- One of two idlers at the ends of a 4 m beam. A thin steel band runs round them and tows torch carriages.
- Band: spring steel, 30 mm wide and 0.12 mm thick, wrapped half round. Each strand pulls with 300 N.
- Keep the band's bending stress below 350 MPa. Nothing else guides the band sideways.
- The space allows up to 88 mm across.
- Axle: a fixed 10 mm pin, upright, held in a fork with 38.2 mm between its cheeks. Washers go between pulley and cheeks.
- Two ball bearings, 10 × 26 × 8 mm, run on the pin.
- Band speed 0.2 m/s, both ways. Dust, no lubrication on site.
- 80 a year.

The band's bending stress sets the diameter. At 80 mm it is 206,000 × 0.12 / 80 = 309 MPa, while 60 mm would give 412 MPa. The 88 mm space is respected.

The pulley is 34 mm wide, 4 mm more than the band, and leaves 2.1 mm each side for washers. To centre the band I crown the rim: the middle 14 mm is cylindrical, and from there the radius falls 0.1 mm toward each edge. Flanges would fray so thin a band.

Each side has a seat 8 mm deep for one bearing, so the bearings end flush with the faces. The seats are 25.986 mm, a press fit, because the outer rings turn with the load standing still. Between them the bore narrows to 22 mm and forms the shoulders.

The body stays solid. At 48 rpm its weight costs nothing, and free-cutting steel turns quickly from both sides.

The model, in build123d:

```python
"""Band pulley."""

from build123d import *

PULLEY_D = 80
PULLEY_W = 34


def profile(plane, corners):
    """A sketch through the corners; a third number is the radius of that corner."""
    with BuildSketch() as sketch:
        area = sum(a[0] * b[1] - a[1] * b[0] for a, b in zip(corners, corners[1:] + corners[:1]))
        Polygon(*[c[:2] for c in (corners if area > 0 else corners[::-1])], align=None)
        for u, v, radius in (c for c in corners if len(c) > 2 and c[2]):
            fillet(sketch.vertices().sort_by_distance((u, v, 0))[0], radius)
    return plane * sketch.sketch


def turned(corners, place=Location(), mode=Mode.ADD):
    """Revolves (radius, height) corners about the z axis of the place."""
    revolve(place * profile(Plane.XZ, corners), Axis.Z.located(place), mode=mode)


with BuildPart() as pulley:  # crowned, with seats for two 6000 bearings
    h, r, seat = PULLEY_W / 2, PULLEY_D / 2, 25.986 / 2  # M7
    half = [(11, h - 8), (seat, h - 8), (seat, h - 0.5), (seat + 0.5, h), (r - 0.6, h), (r - 0.1, h - 0.5), (r, h - 10)]
    turned(half + [(a, -b) for a, b in half[::-1]])

result = pulley.part
```
